A portable launcher's lithium battery slides into a bay by hand. This is the upper part of its housing; a lid closes it from below for good. Datum: the joint with the lid, z = 0; x = 0 is the front face, which goes in first.

1. The lid is 45 x 132 mm, with corner radii of 4 mm in front and 14 mm behind.
2. The bay is 132.8 mm wide. Its hold-down ribs lie at z = 121.4 and its ceiling at z = 124.4. Pads at y = ±32 stop the front face.
3. A sprung catch, 14 mm wide, drops behind the battery at x = 33, down to z = 121.4.
4. The cell pack, 37.6 x 124.6 mm and 0.64 kg, is glued to the lid and reaches z = 59.2 with a board above it. It must not rattle or be pressed.
5. The connector leaves the front at y = 51 to 62, z = 0 to 22.
6. The housing must not feed a fire.
7. 8,000 a year.

Lithium cells decide the material: flame-retardant PC-ABS, which is also tough and welds to a lid. The shape is a deep cup, drawn off its core in one pull and gated in the middle of the roof, so that the melt runs evenly down the core and drives the air out at the mouth.

The bay sets the height of 121 mm, well above the pack; the spare room takes the board and its leads. Walls are 2.2 mm and lean in by 0.6°, so that so deep a cup leaves the mould.

Eight slim ribs inside steady the pack: three on each long wall and one at each end. They stand 0.1 mm off the frames, and their shoulders lie at z = 59.7, 0.5 mm above the pack. The joint can therefore close fully without pressing on the cells, and the glue on the lid keeps the pack from rattling in that gap.

On the roof a ridge, 18 mm wide and 3 mm high, ends in a steep face at x = 32.6. The catch drops behind it with 0.4 mm of play and 2.6 mm of hold. A window in the front wall lets the connector through.

CAD program (CadQuery, mm):

```python
"""Battery case, in the launcher's coordinates: the brief's datum lies at x = 120, z = 150."""

import math
import cadquery as cq

RIB_DRAFT = 0.6
BATTERY_X, BATTERY_Y, BATTERY_Z, BATTERY_SPLIT = (120, 165), 66, (140, 271), 150
CATCH_X = 153
BARB = 2.6
BAY_PLAY = 0.4
CONTACT_Y = 56.5
CONTACT_W = 11
CONTACT_H = 22
PACK_H, PACK_PLAY = 67, 0.5  # over the frames' lips, strips and insulators; the ribs' shoulders stand clear of it, so that the weld closes
HOLDER_INSET = 3.7
HOLDER_H = 7.5
CASE_RIB_Y = (-36, 0, 36)

CATCH_Z = BATTERY_Z[1] + BAY_PLAY + BARB  # top of the ridge on the case


def case_front(z):
    return BATTERY_X[0] + (z - BATTERY_SPLIT) * math.tan(math.radians(RIB_DRAFT))


def battery_plan(inset=0):
    """The case's outline about its middle, further in by the inset."""
    return (
        cq.Sketch()
        .rect(BATTERY_X[1] - BATTERY_X[0] - 2 * inset, 2 * (BATTERY_Y - inset))
        .vertices("<X")
        .fillet(4 - inset)
        .reset()
        .vertices(">X")
        .fillet(14 - inset)
        .reset()
    )


CASE_WALL = 2.2
CELLS_Z = BATTERY_Z[0] + CASE_WALL

high, ridge, middle = BATTERY_Z[1] - BATTERY_SPLIT, CATCH_X - BAY_PLAY, sum(BATTERY_X) / 2
shoulder, roof, side = CELLS_Z + PACK_H + PACK_PLAY, BATTERY_Z[1] - CASE_WALL + 0.5, HOLDER_INSET - 0.1
foot = shoulder - HOLDER_H - 4
section = [
    (case_front(foot) - BATTERY_X[0] + 1.7, foot),
    (side - 0.1, foot + 4),
    (side, shoulder),
    (side + 3, shoulder),
    (side + 4, roof),
    (case_front(roof) - BATTERY_X[0] + 1.7, roof),
]

# a rib, thicker towards the roof
spread = 2 * (roof - foot) * math.tan(math.radians(0.5))
web = (
    cq.Workplane("XY", origin=(6, 0, foot))
    .rect(12, 0.9)
    .workplane(offset=roof - foot)
    .rect(12 + spread, 0.9 + spread)
    .loft(ruled=True)
)
stay = cq.Workplane("XZ").polyline(section).close().extrude(2, both=True).intersect(web)
walls = [
    *((x, y, turn) for x, turn in zip(BATTERY_X, (0, 180)) for y in CASE_RIB_Y),
    (middle, -BATTERY_Y, 90),
    (middle, BATTERY_Y, -90),
]

base = cq.Workplane("XY", origin=(middle, 0, BATTERY_SPLIT))
cavity = base.placeSketch(battery_plan(CASE_WALL)).extrude(high - CASE_WALL, taper=RIB_DRAFT)
case = (
    cq.Workplane("XY", origin=(middle, 0, BATTERY_SPLIT))
    .placeSketch(battery_plan())
    .extrude(high, taper=RIB_DRAFT)
    .faces(">Z")
    .edges()
    .fillet(2.5)
    .cut(cavity)
)

for x, y, turn in walls:
    case = case.union(stay.rotate((0, 0, 0), (0, 0, 1), turn).translate((x, y, 0)))

catch = (
    cq.Workplane("XZ")
    .polyline([(ridge - 7, BATTERY_Z[1]), (ridge, BATTERY_Z[1]), (ridge - 0.03, CATCH_Z), (ridge - 1.2, CATCH_Z)])
    .close()
    .extrude(9, both=True)
)
case = case.union(catch)

contact = cq.Workplane("XY", origin=(BATTERY_X[0] - 1, CONTACT_Y, BATTERY_SPLIT)).box(
    5, CONTACT_W + 0.2, CONTACT_H + 0.1, centered=(False, True, False)
)
case = case.cut(contact)

result = case
```
